This part locks a wheel's fixed axle into its carrier, so that a hub motor of 9 N m peak cannot turn it. The axle is 16 mm round and lies in a half-round groove, with a flat 7 mm above its centre. The flat stands 0.5 mm above the carrier's floor and is 7.7 mm wide.

The carrier has four M6 threads, 12 mm deep, on a rectangle of 21 mm along the axle by 29 mm across it. They are tightened to 5 N m. There is room for 42 mm along the axle and 54 mm across. At the top of the suspension's travel a 10 mm steel post lands on the clamp's upper face, 4 mm from the middle along the axle. We need 2,000 a year, for indoor robots.

A flat plate is enough, because the axle's flat already gives something to press on. I cut it by laser from 10 mm S235, 40 × 48 mm with 4 mm corners, and zinc plate it.

Each screw at 5 N m pulls with about 5 / (0.2 × 0.006) = 4.2 kN, so the four give 16.7 kN. To turn, the axle would have to lift the plate over the edge of its flat, 3.9 mm off centre: about 65 N m against the motor's 9.

Thickness follows from bending between the screws. Half the force acts 10.6 mm outside the flat's edge, which gives 89 N m on a section of 667 mm³, or 133 MPa. An 8 mm plate would reach 208 MPa, too near the steel's 235. The solid middle also gives the post a firm landing. Holes are 6.6 mm, and there is nothing else to machine.

CAD program (build123d, mm):

```python
"""Axle clamp."""

from build123d import *

CUT = Mode.SUBTRACT
CLEAR = {3: 3.4, 4: 4.5, 5: 5.5, 6: 6.6}  # ISO 273 medium clearance holes


def four(x, y):
    return [(x, -y), (x, y), (-x, y), (-x, -y)]


CLAMP_W = 40
CLAMP_L = 48
CLAMP_T = 10
CLAMP_HOLES = four(10.5, 14.5)


def holes(points, d):
    with Locations(*points):
        Circle(d / 2, mode=CUT)


with BuildPart() as clamp:
    with BuildSketch():
        RectangleRounded(CLAMP_W, CLAMP_L, 4)
        holes(CLAMP_HOLES, CLEAR[6])
    extrude(amount=CLAMP_T)

result = clamp.part
```
